- Job: the fixed anchor of a wire rope that stops a side door from swinging too far.
- Above it: the underside of a roof member in 30 mm square steel tube, part of a welded frame.
- Rope end: a flat eye 13 across and 1.5 thick, held by an M6 x 8 button-head screw. The screw's axis runs across the machine, 20 below the tube's underside. The eye's shank, in which the rope is swaged, reaches 22 from that axis and points down and to the rear. The eye must be free to turn.
- Load: 100 N at the door's free edge, 800 from its pivot, acts on the rope over a lever of 222 and pulls it with 360 N. Of this, 235 N acts along the screw's axis, bending the anchor sideways.
- Indoors, painted with the frame.
- 150 a year.

A flat tab welded by its end under the tube is enough. It is laser-cut from S235, 20 x 30 x 6 mm, with one hole drilled and tapped M6.

The thickness comes from the thread: the screw has 6.5 mm left behind the eye, and 6 mm gives one diameter of engagement without a nut. It also takes the sideways pull. 235 N at 20 mm from the weld is 4.7 N m; over 20 x 6² / 6 = 120 mm³ that is 39 MPa. If the eye's shank stays straight, the pull acts up to 20 + 22 = 42 mm from the weld: 9.9 N m and 82 MPa, about a third of the 235 MPa at which S235 yields.

The hole sits 20 mm below the welded end, so the eye's round edge clears the tube by 13.5 mm. Its shank would meet the tube only if it pointed up, and the rope always draws it down. A tight screw would clamp the eye, and a slack one can work its way out, as no thread lock is specified for it so far. This must change: the screw must be set in thread lock and left a quarter turn, 0.25 mm, slack; the eye can then turn, and the thread still fills the plate. Another 7 mm of plate remains below the hole. The 20 mm width runs along the tube and leaves 7 mm beside the thread.

The model, in FreeCAD:

```python
"""Check tab.

The origin is the middle of one face. The end that is welded under the tube
lies at y = 15, and z runs along the screw's axis.
"""

import FreeCAD as App
import Part
from FreeCAD import Vector

M6_TAB_T = 6
CHECK_TAB_L = 30
CHECK_DROP = 20
HOOD_TAB_W = 20
M6 = 6

tab = Part.makeBox(HOOD_TAB_W, CHECK_TAB_L, M6_TAB_T,
                   Vector(-HOOD_TAB_W / 2, -CHECK_TAB_L / 2, 0))
hole = Part.makeCylinder(M6 / 2, M6_TAB_T + 2,
                         Vector(0, CHECK_TAB_L / 2 - CHECK_DROP, -1))

result = tab.cut(hole)
Part.show(result)
```
